Between the bearing housing of a lifting screw and the gearhead above it there has to be a connecting piece. Datum: the screw's axis and the top face of the housing's flange.

- Housing: flange 112 in diameter, bore 52. The outer ring of the upper bearing ends 4.4 below the top face and must be held down.
- A lock nut 38 in diameter on the screw rises 6.1 above the face.
- Gearhead: flange 112, pilot 59.95 in diameter and 4 long. Its hollow shaft, 36 in diameter, reaches 18 below the gearhead's face and must not touch the lock nut.
- Four M8 bolts on a 96 circle clamp gearhead, this part and housing together.
- Torque: 29 Nm, 48 Nm at peak. The screw's weight load goes into the housing, not through here.
- Damp air, 2 to 8 °C.
- 45 a year.

Lock nut and hollow shaft set the height: 6.1 plus 18 is 24.1, and I make the body 30 high, so 5.9 stays free between them. Both turn inside a 44 mm bore, 3 clear of the nut all round.

Below, a spigot 51.94 in diameter enters the housing, to centre the part and hold down the bearing's outer ring in one go. A spigot of just 4.4 centres, but doesn't surely hold: the flange lands on the housing at the same 4.4, and each of the two bearings may be 0.12 narrower than its nominal 15, which leaves up to 0.24 of air above the ring. So I make the spigot 5 long; at assembly it is faced to the measured depth plus 0.01 to 0.03, and its edge broken again, so that the bolts press it onto the ring. With the narrowest bearings that is 4.67 at the most, which still leaves 0.33 to face off. Above, a register of 60, 5 deep, takes the gearhead's pilot with 1 to spare at the bottom. Spigot and register have to run true to each other, which is why I turn the part.

The outside follows the two flanges at 112. Four 9 mm holes let the long bolts through. At 48 Nm each bolt position sees 48 / (4 × 0.048) = 250 N, which friction under the clamped faces holds easily. With loads this small, aluminium 6061 is strong enough, quick to turn, and needs no paint in damp air.

CAD program (build123d, mm):

```python
"""Lantern."""

from functools import cache
from math import cos, radians, sin
from build123d import *

T25 = 25.4
CLEAR = {3: 3.4, 4: 4.5, 5: 5.5, 6: 6.6, 8: 9, 10: 11, 16: 17.5}


def ring(d, count, start=0, at=(0, 0)):
    return [(at[0] + d / 2 * cos(radians(start + 360 * k / count)), at[1] + d / 2 * sin(radians(start + 360 * k / count))) for k in range(count)]


CHANNEL_TOP = 725
CARTRIDGE_FLANGE = (112, 12)
CARTRIDGE_BOLTS = ring(96, 4, 45)
BEARING_7205 = (25, 52, 15)
LANTERN_H = 30
SPIGOT_SPARE = 0.6  # for facing at assembly, to the measured depth plus 0.01 to 0.03
LIFT_HEAD_TOP = CHANNEL_TOP + T25
THRUST_Z, LANTERN_Z = CHANNEL_TOP + 3, LIFT_HEAD_TOP + CARTRIDGE_FLANGE[1]


def profile(points, on=Plane.XY):
    """A closed outline; a third number rounds that corner."""
    with BuildSketch(on, mode=Mode.PRIVATE) as sketch:
        with BuildLine():
            Polyline(*(p[:2] for p in points), close=True)
        make_face()
        for u, v, r in (p for p in points if len(p) > 2):
            fillet(sketch.vertices().sort_by_distance((u, v, 0))[0], r)
    return sketch.sketch


def bosses(d, points, z0, z1, on=Plane.XY, mode=Mode.ADD):
    with Locations(*(on.location * Pos(u, v, (z0 + z1) / 2) for u, v in points)):
        Cylinder(d / 2, abs(z1 - z0), mode=mode)


def holes(d, points, z0, z1, on=Plane.XY):
    bosses(d, points, z0, z1, on, Mode.SUBTRACT)


def turned(steps, points=((0, 0),), on=Plane.XY, mode=Mode.ADD):
    """A body of revolution through (diameter, z) corners, at each point."""
    section = profile([(d / 2, *rest) for d, *rest in steps], Plane.XZ)
    body = revolve(section, Axis.Z, mode=Mode.PRIVATE)
    with Locations(*(on.location * Pos(u, v) for u, v in points)):
        add(body, mode=mode)


@cache
def make_lantern():
    """Clamps the outer rings and centres the gearhead"""
    flange, spigot, foot = CARTRIDGE_FLANGE[0], BEARING_7205[1] - 0.06, THRUST_Z + 2 * BEARING_7205[2] - LANTERN_Z - SPIGOT_SPARE
    with BuildPart() as part:
        turned([(44, foot), (spigot - 1, foot), (spigot, foot + 0.5), (spigot, 0), (flange, 0), (flange, LANTERN_H), (61, LANTERN_H), (60, LANTERN_H - 0.5), (60, LANTERN_H - 5), (44, LANTERN_H - 5)])
        holes(CLEAR[8], CARTRIDGE_BOLTS, 0, LANTERN_H)
    return part.part


result = make_lantern()
```
